Two stages of a small gear train use the same wheel, so one drive holds two and we need 200,000 a year.

Each wheel is carried by a steel pinion. Its seat has eight teeth (module 0.3, 20°, shift 0.38) cut down to 2.21 mm, and ends at a 3.2 mm shoulder. Count z from that shoulder. The wheel is driven by another pinion with the same eight teeth at full height, 3.2 mm over the tips, on an axis 3.55 mm away. It must turn at 8/15 of that pinion's speed.

A fixed plate lies at z = 0.9 in one place, and another turning wheel at z = 0.95 in the other. The drive's side is 2.86 mm from the axis at the tighter place. The worst load is a rare hard stop, 56 N mm at the wheel. The train is greased and runs up to 660 rpm, both ways.

The hard stop sets the material. The force at the teeth is 56/2.32 = 24 N, and with a width of 0.7 mm that gives 24/(0.7 x 0.3) = 114 MPa before the tooth form is counted. Plastic fails there, so the wheel is 16MnCr5, carbonitrided to 58 HRC after hobbing.

The width of 0.7 mm leaves 0.2 mm to the plate and 0.25 mm to the passing wheel. Fifteen unshifted teeth of module 0.3 measure 5.1 mm over the tips and stay 0.3 mm inside the drive's side.

The bore is broached to the profile of the pinion's own teeth, so it needs no key and takes torque on eight stubs. It is 2.20 mm across on a 2.21 mm seat, a light press, since the flanks carry the load. A 1.9 mm pilot hole guides the broach. Both mouths are chamfered, so the wheel goes on either way round.

CAD program (build123d, mm):

```python
"""Spur wheel."""

import math
from build123d import *

BREAK = 0.1
MODULE = 0.3
PRESSURE_ANGLE = 20
BACKLASH = 0.015
PINION_TEETH = 8
WHEEL_TEETH = 15
PINION_SHIFT = 0.38
ROOT_RADIUS = 0.38 * MODULE  # left by the hob


def step(start, distance, angle):
    return start[0] + distance * math.cos(math.radians(angle)), start[1] + distance * math.sin(math.radians(angle))


WHEEL_W = 0.7
WHEEL_BORE = 1.9
SPLINE_D = 2.2


def tip_d(teeth, shift=0):
    return MODULE * (teeth + 2 + 2 * shift)


def gear_outline(teeth, shift=0, outside=None, pressure_angle=PRESSURE_ANGLE):
    """Involute teeth, the first one on +x; outside is the blank's diameter, if it is under the full one."""
    alpha = math.radians(pressure_angle)
    pitch, tip = MODULE * teeth / 2, (outside or tip_d(teeth, shift)) / 2
    base, root = pitch * math.cos(alpha), tip_d(teeth, shift) / 2 - 2.25 * MODULE
    thick = MODULE * (math.pi / 2 + 2 * shift * math.tan(alpha)) - BACKLASH
    flank = [base + (tip - base) * (k / 4) ** 1.5 for k in range(5)]

    def half_angle(r):
        roll = math.acos(base / max(r, base))
        return math.degrees(thick / (2 * pitch) + math.tan(alpha) - alpha - math.tan(roll) + roll)

    with BuildSketch() as outline:
        with BuildLine():
            for k in range(teeth):
                middle, gap = 360 * k / teeth, 180 / teeth
                at = lambda r, side, more=0: step((0, 0), r, middle + more + side * half_angle(r))
                for side in (-1, 1):
                    Line(at(root, side), at(base, side))
                    ThreePointArc(*[at(r, side) for r in flank[:3]])
                    ThreePointArc(*[at(r, side) for r in flank[2:]])
                ThreePointArc(at(tip, -1), at(tip, 0), at(tip, 1))
                ThreePointArc(at(root, 1), at(root, 0, gap), at(root, -1, 2 * gap))
        make_face()
        fillet([v for v in outline.vertices() if math.hypot(v.X, v.Y) < root + 1e-4], ROOT_RADIUS)
    return outline.sketch


def spline_outline(d):
    """A small pinion's teeth, cut down to stubs of that diameter."""
    teeth = gear_outline(PINION_TEETH, PINION_SHIFT)
    with BuildSketch() as outline:
        add(teeth)
        Circle(d / 2, mode=Mode.INTERSECT)
    return outline.sketch


def broached(blank, width, pilot, mouth, profile):
    """A wheel whose pilot hole is chamfered from both sides and broached to the profile that carries its torque."""
    with BuildPart() as wheel:
        add(blank)
        with Locations(Plane.XY.offset(width), Plane.XY.reverse()):
            CounterSinkHole(pilot / 2, mouth / 2, counter_sink_angle=90)
        extrude(profile, width, dir=(0, 0, 1), mode=Mode.SUBTRACT)
    return wheel.part


def spur(outline, width):
    with BuildPart() as blank:
        extrude(outline, width)
    return blank.part


def spline_bore(d=SPLINE_D):
    """The bore's pilot hole and mouth, as diameters, and its profile."""
    return WHEEL_BORE, SPLINE_D + BREAK, spline_outline(d)


result = broached(spur(gear_outline(WHEEL_TEETH), WHEEL_W), WHEEL_W, *spline_bore())
```
